- Foot of a workshop screw compressor of at most 300 kg; a fork truck lifts the machine by it.
- Datum: front left corner on the floor; x right, y back, z up. Plan 1000 × 700 mm, top face at z 120.
- Forks: 125 × 45 mm, 400 between centres, from the front.
- Drive unit: four rubber buffers with M8 studs at x/y 835/213, 835/458, 302/280, 302/572.
- Housing: M6 from above at 40/60, 430/60, 40/200, 290/200, 197/310, 197/640, and on y 686 at x 56, 96, 500, 904, 944.
- End panels: 1.5 mm thick, flush with x 0 and 1000; M6 at z 99, y 235 and 625 left, 75 and 625 right.
- The electrical box draws air through x 175–325, y 52–172.
- Separate stiffeners, 28 mm deep, lie under the top. Four separate gussets, 35 mm wide, stand between skids and top at x 145 and 855, and reach 80 mm in from front and back.
- M10 bolts hold it to pallet or floor. 1,500 a year.

The base must carry 300 kg, take forks and give the housing a flat deck. One 3 mm S235 sheet, laser cut and bent, forms deck, front and back walls and two 110 mm wide skids, so no seam lies in the load path.

- **Fork pockets:** 150 × 55 mm at z 20 to 75. They leave 12.5 mm beside each fork and 10 mm in height, and end 14 mm below the stiffeners. The forks bear on four wall edges: 300 × 9.81 / (4 × 125 × 3) = 2 MPa.
- **End lips:** 32 mm high and set in by 1.5 mm, so that the end panels finish flush. The corners are notched, since the bends of lips and walls would otherwise meet there.
- **Holes:** 8.7 mm for M6 clinch nuts, so that the screws go in from above and from the ends, with no hand under the deck. Those at y 686 lie close to the rear bend and are drilled in a jig after bending. Eight 12 mm holes in the skids take the M10 bolts.

The model, in build123d:

```python
"""Base."""

import math
from build123d import *

X, Y, Z = Vector(1, 0, 0), Vector(0, 1, 0), Vector(0, 0, 1)
ORIGIN = Vector(0, 0, 0)
CUT = Mode.SUBTRACT
DRILLED = "drilled"
SEAT = "bored H7, with a lead-in"
SPOT_FACE, LEAD_IN = 4, 0.7  # most metal over a spot face; chamfer of a seat
CLEARANCE = {4: 4.5, 5: 5.5, 6: 6.6, 8: 9, 10: 11}
CLINCH = {5: (6.4, 8.7, 2), 6: (8.7, 11, 4)}  # clinch nut: hole, body, height
LENGTH = 1000
DEPTH = 700
SHEET, BASE_SHEET = 1.5, 3
DECK = 120
SKID, END_LIP = 110, 32
FORK_X, FORK_W, FORK_Z = (225, 625), 150, (20, 75)
LIP_HOLE_Y, LIP_HOLE_Z = (75, 625), 99
LEFT_LIP_Y = (235, 625)
GUSSET_X = (145, 855)
ANCHORS, ANCHOR_HOLE = [(x, y) for x in (30, LENGTH - 30) for y in (45, DEPTH - 45)], 12
ANCHORS += [(x, y) for x in GUSSET_X for y in (SKID - 18, DEPTH - SKID + 18)]  # for the pallet's bolts
REAR_FOOT_X = (56, 96, 500, 904, 944)
REAR_SCREW_Y = 686
BOX_FLOOR_SCREWS = [(40, 60), (430, 60), (40, 200), (290, 200)]
FLOOR_INLET_AT = (250, 112)
FLOOR_INLET = (150, 120)
PARTITION_SCREW_X = 197
PARTITION_SCREW_Y = (310, 640)
DECK_SCREWS = [(PARTITION_SCREW_X, y) for y in PARTITION_SCREW_Y] + BOX_FLOOR_SCREWS + [(x, REAR_SCREW_Y) for x in REAR_FOOT_X]
TANK_MOUNTS = [(835, 213), (835, 458)]
DRIVE = Vector(790, 426, 473)
MOTOR_X = -270
MOTOR_FOOT_X = (-218, -40)
PEDESTAL_X = DRIVE.X + MOTOR_X + MOTOR_FOOT_X[0]
PEDESTAL_MOUNT = 146
MOUNTS = [*TANK_MOUNTS, *((PEDESTAL_X, DRIVE.Y + s * PEDESTAL_MOUNT) for s in (-1, 1))]


def along(at, way, x_way=None):
    """The place at a point, with z along a way."""
    way = Vector(way)
    return Plane(Vector(at), x_dir=x_way or (Y if abs(way.X) > 0.9 else X), z_dir=way).location


def across(axis, at):
    """The sketch plane square to an axis: y, z for "x"; x, z for "y"; x, y for "z"."""
    return {"x": Plane.YZ.offset(at), "y": Plane.XZ.offset(-at), "z": Plane.XY.offset(at)}[axis]


def pull(sketch, axis, start, end, mode=Mode.ADD, taper=0):
    """Extrudes a flat sketch along an axis."""
    way = {"x": X, "y": Y, "z": Z}[axis] * math.copysign(1, end - start)
    extrude(across(axis, start) * sketch, abs(end - start), dir=way, taper=taper, mode=mode)


def outline(points, r=0):
    with BuildSketch() as shape:
        with BuildLine():
            Polyline(*points, close=True)
        make_face()
        if r:
            fillet(shape.vertices(), r)
    return shape.sketch


def rounds(places, d):
    with BuildSketch() as shape:
        with Locations(*places):
            Circle(d / 2)
    return shape.sketch


def windows(places, w, h, r=0):
    with BuildSketch() as shape:
        with Locations(*places):
            RectangleRounded(w, h, r) if r else Rectangle(w, h)
    return shape.sketch


def block(x0, x1, y0, y1, z0, z1, mode=Mode.ADD):
    with Locations(((x0 + x1) / 2, (y0 + y1) / 2, (z0 + z1) / 2)):
        Box(abs(x1 - x0), abs(y1 - y0), abs(z1 - z0), mode=mode)


def turned(profile, at=ORIGIN, way=Z, mode=Mode.ADD):
    """Revolves a closed profile of (radius, height) points, or a sketch of it."""
    shape = profile if isinstance(profile, Sketch) else outline(profile)
    revolve(along(at, way) * (Plane.XZ * shape), Axis(Vector(at), Vector(way)), mode=mode)


def at_z(z, places):
    return [Vector(x, y, z) for x, y in places]


def lead_in(d):
    return min(LEAD_IN, d / 20)


def sink(holes):
    """Cuts a table of holes. A row gives places, the way into the metal, and steps of diameter, depth and kind; a step with no kind has a flat floor."""
    for places, way, *steps in holes:
        points = [(0, -SPOT_FACE if steps[0][1] == 0 else 0)]
        for d, depth, *kind in steps:
            top, mouth = points[-1][1], lead_in(d)
            points += [(d / 2 + mouth, top), (d / 2, top + mouth)] if SEAT in kind else [(d / 2, top)]
            points.append((d / 2, depth))
        for at in places:
            turned([*points, (0, depth + 0.3 * d * (DRILLED in kind))], at, way, CUT)


def fold_section(path, t):
    """The section of a folded sheet: the metal lies left of the path, and each bend has an inside radius of t."""
    points = [Vector(*p) for p in path]
    ways = [(b - a).normalized() for a, b in zip(points, points[1:])]
    lefts = [Vector(-w.Y, w.X) for w in ways]
    mitres = [lefts[0], *((a + b) / (1 + a.dot(b)) for a, b in zip(lefts, lefts[1:])), lefts[-1]]
    others = [p + m * t for p, m in zip(points, mitres)]
    with BuildSketch() as shape:
        add(outline(points + others[::-1]))
        for k in range(1, len(points) - 1):
            outer, inner = (points[k], others[k]) if ways[k - 1].cross(ways[k]).Z > 0 else (others[k], points[k])
            fillet(shape.vertices().sort_by_distance(inner)[0], t)
            fillet(shape.vertices().sort_by_distance(outer)[0], 2 * t)
    return shape.sketch


def fold(path, axis, start, end, t=SHEET):
    pull(fold_section(path, t), axis, start, end)


DECK_HOLES = [(at_z(DECK, DECK_SCREWS), -Z, (CLINCH[6][0], BASE_SHEET, DRILLED))]

t = BASE_SHEET
with BuildPart() as base:
    fold([(DEPTH - SKID, 0), (DEPTH, 0), (DEPTH, DECK), (0, DECK), (0, 0), (SKID, 0)], "x", 0, LENGTH, t)
    relief = SHEET + 2 * t
    for x in (0, LENGTH - relief):
        block(x, x + relief, 0, DEPTH, DECK - 2 * t, DECK, CUT)
    fold([(LENGTH - SHEET, DECK - END_LIP), (LENGTH - SHEET, DECK), (SHEET, DECK), (SHEET, DECK - END_LIP)], "y", 2 * t, DEPTH - 2 * t, t)
    for x in FORK_X:
        block(x, x + FORK_W, 0, DEPTH, *FORK_Z, CUT)
    pull(rounds(ANCHORS, ANCHOR_HOLE), "z", 0, t, CUT)
    for end, places in ((0, LEFT_LIP_Y), (LENGTH, LIP_HOLE_Y)):
        pull(rounds([(y, LIP_HOLE_Z) for y in places], CLINCH[6][0]), "x", LENGTH / 2, end, CUT)
    pull(rounds(MOUNTS, CLEARANCE[8]), "z", DECK - t, DECK, CUT)
    pull(windows([FLOOR_INLET_AT], *FLOOR_INLET, 3), "z", DECK - t, DECK, CUT)
    sink(DECK_HOLES)

result = base.part
```
